Between the 12 kV supply and the anode of our oscillator tube sits an RF choke. You're designing the core that its wire is wound on; it also serves as a post.

The wire is 2.24 mm thick. Its 300 turns are built up 8 mm deep and must give at least 1.5 mH. The choke works at 340 to 480 kHz, with up to 12 kV of RF between its ends, so metal must stay out of the coil.

It stands upright on a deck. An M10 bolt comes up through the deck on the axis and protrudes 18 mm. On top, another M10 screw holds a copper strap and a cable lug, and enters by 14 mm. The strap's seat is 400 mm above the foot.

The nearest neighbour on the deck is the triode's flange: its edge is 119.5 mm from the axis. We build 30 chokes a year.

Inductance without iron needs diameter and turns. Length lowers it, but gives the turns room and spreads their voltage. On a rod of 80 mm the turns have a mean radius of 44 mm. Spread over 350 mm they give 31.6 x 300² x 0.044² / (6 x 0.044 + 9 x 0.35 + 10 x 0.008) = 1,580 µH, which meets the 1.5 mH. With the wire on, the choke is 96 mm across and leaves 71.5 mm to the triode's flange.

The rod is 400 mm long, as the strap's seat asks, so 25 mm stay bare at each end. The M10 threads in the ends are also 25 mm deep. Both screws therefore end before the coil begins, where its field is weaker than inside. Between their tips lie 400 - 18 - 14 = 368 mm of laminate, or 33 V/mm at 12 kV.

G10 insulates and is strong enough to hold the threads directly. A solid rod needs no end plugs, as a tube would: it is sawn to length, drilled and tapped.

The model, in build123d:

```python
"""Anode choke former."""

from build123d import *

RIGHT = (1, 0, 0)
UP = (0, 0, 1)
DOWN = (0, 0, -1)


def at(x, y, z, out=UP, along=None):
    """A place whose own z points out; on a wall its own y points up."""
    return Location(Plane((x, y, z), along or (RIGHT if out in (UP, DOWN) else Vector(UP).cross(Vector(out))), out))


ANODE_FORMER_D = 80
ANODE_FORMER_H = 400
STANDING, CUT = (Align.CENTER, Align.CENTER, Align.MIN), Mode.SUBTRACT


def rod(d, z0, z1, mode=Mode.ADD):
    with Locations((0, 0, z0)):
        Cylinder(d / 2, z1 - z0, align=STANDING, mode=mode)


def drill(spots, d, depth):
    """Holes that start at the spots and run along their -z."""
    if spots:
        with Locations(*spots):
            rod(d, -depth, 0, CUT)


with BuildPart() as former:
    rod(ANODE_FORMER_D, 0, ANODE_FORMER_H)
    drill([at(0, 0, ANODE_FORMER_H), at(0, 0, 0, DOWN)], 10, 25)

result = former.part
```
